A 140 mm fan draws air into the rear of a motor's cowl. It needs a guard, which also has to carry the fan.

- Cowl end: 200 mm square with cut corners that leave 138 mm flats. M5 threads at ±80.5 mm both ways from the axis.
- Fan: 0.47 kg, four 4.3 mm holes at 124.5 mm pitch. Its blades sweep from 62 to 133 mm diameter.
- No fingertip may reach the blades.
- The air leaves the cowl through about 3,000 mm², and the intake must not be the narrower place.
- Indoor workshop; people walk past it.
- 40 a year.

One flat sheet can be guard, fan mount and end plate at once. It is laser cut from 2 mm DC01 and painted; at 40 a year a punching tool would never pay.

Its outline follows the cowl's. Seven rings of slots, at radii from 30 to 66 mm, cover just the band that the blades sweep. The slots are 4 mm wide, too narrow for a fingertip, with 2 mm of metal between the rings. Eight spokes, 4 mm wide, tie the rings together.

The slots add up to about 7,350 mm², more than twice the outlet, so the guard doesn't throttle the fan.

Four 5.5 mm holes fix the guard to the cowl and four of 4.5 mm hold the fan. The fan is screwed on first, and both go on as one unit.

The part in CadQuery (millimetres):

```python
"""Fan guard."""

import math
import cadquery as cq

CLEAR = {3: 3.4, 4: 4.5, 5: 5.5, 6: 6.6, 8: 9, 10: 11, 12: 13.5}


def corners(x, y):
    return [(x, y), (-x, y), (-x, -y), (x, -y)]


def polar(radius, angle):
    return (radius * math.cos(math.radians(angle)), radius * math.sin(math.radians(angle)))


COWL_SQUARE = 200
COWL_FLAT = 138
PORT_AT = 80.5
GUARD_SCREW = (5, 16)
GUARD_T = 2
GUARD_RINGS, GUARD_SLOT, GUARD_SPOKE = range(30, 67, 6), 4, 4  # too narrow for a fingertip
GUARD_SPOKES = 8
FAN_PITCH = 124.5
FAN_SCREW = (4, 12)


outside = (
    cq.Workplane("XY")
    .box(COWL_SQUARE, COWL_SQUARE, GUARD_T, centered=(True, True, False))
    .edges("|Z")
    .chamfer((COWL_SQUARE - COWL_FLAT) / 2)
    .edges("|Z")
    .fillet(2)
)

slots = cq.Workplane("XY")
for radius in GUARD_RINGS:
    lost = math.degrees(math.asin((GUARD_SPOKE + GUARD_SLOT) / 2 / radius))
    inner, outer = radius - GUARD_SLOT / 2, radius + GUARD_SLOT / 2
    for k in range(GUARD_SPOKES):
        start = 360 * k / GUARD_SPOKES + lost
        end = 360 * (k + 1) / GUARD_SPOKES - lost
        middle = (start + end) / 2
        slots = (
            slots.moveTo(*polar(outer, start))
            .threePointArc(polar(outer, middle), polar(outer, end))
            .tangentArcPoint(polar(inner, end), relative=False)
            .threePointArc(polar(inner, middle), polar(inner, start))
            .tangentArcPoint(polar(outer, start), relative=False)
            .close()
        )

guard = (
    outside.cut(slots.extrude(GUARD_T))
    .faces(">Z")
    .workplane(origin=(0, 0, GUARD_T))
    .pushPoints(corners(PORT_AT, PORT_AT))
    .hole(CLEAR[GUARD_SCREW[0]])
    .pushPoints(corners(FAN_PITCH / 2, FAN_PITCH / 2))
    .hole(CLEAR[FAN_SCREW[0]])
)

result = guard
```
